- A robot's ball hopper is a rigid frame that slides along its tower. This is the long side member, one on each side.
- Datum: a zero mark on the member's axis near its foot; distances run up the slope.
- Two 25 mm square cross bars are joined to its inner side for good, centred at -70 and 715 mm.
- At -35 mm a swinging arm turns on a steel sleeve, 13.8 mm across, held by an M6 bolt.
- At 1,140 mm an air cylinder hangs on a stud with a 10 mm end, also on an M6 bolt. It pushes with 116 N, 50 mm inward of the axis and up to 28 degrees off its direction.
- Sleeve and stud must stand square and must not work loose.
- Cloth is tied along the member, up to at least 1,250 mm.
- An air cylinder lifts the frame, so it should be light.
- 2 a year.

Light, straight and weldable points to square tube. I saw it from 25 mm 6061-T6 with a 1.5 mm wall, 0.53 kg for 1,390 mm. It runs from -95 to 1,295 mm, which leaves 12.5 mm below the lower bar for its weld and clears the cloth's top.

The worst bending is at the upper bar. The cylinder's sideways part, 116 x sin 28 = 55 N, acts 412 mm above that bar's edge and gives 22 MPa. Its offset adds about 5 MPa. That is low even beside a weld, where 6061 loses much of its temper.

The two pivots would crush or wobble in a 1.5 mm wall. The inner wall therefore has a 14 mm hole for the sleeve and a 10.2 mm hole for the stud, while the outer wall has only 6.6 mm for the bolt. Sleeve and stud pass through the tube and stand on the outer wall. Two walls hold them square, and the bolt clamps metal on metal.

The model, in CadQuery:

```python
"""Hopper rail."""

import cadquery as cq

TUBE = 25
THIN_WALL = 1.5  # this rail's wall
HALF = TUBE / 2
M6_HOLE = 6.6
SPIGOT_D = 10
SPIGOT_PLAY = 0.2
SPIGOT_HOLE = SPIGOT_D + SPIGOT_PLAY
HOPPER_RAIL = (-95, 1295)
ARM_C = -35
ANCHOR_C = 1140
BUSH_BORE = 14

start, end = HOPPER_RAIL

# Square tube along x, with a bolt hole through and a wider hole in the +z wall at each spigot
result = (
    cq.Workplane("YZ", origin=(start, 0, 0))
    .rect(TUBE, TUBE)
    .rect(TUBE - 2 * THIN_WALL, TUBE - 2 * THIN_WALL)
    .extrude(end - start)
    .copyWorkplane(cq.Workplane("XY", origin=(0, 0, HALF)))
    .pushPoints([(ARM_C, 0)])
    .cboreHole(M6_HOLE, BUSH_BORE, HALF)
    .pushPoints([(ANCHOR_C, 0)])
    .cboreHole(M6_HOLE, SPIGOT_HOLE, HALF)
)
```
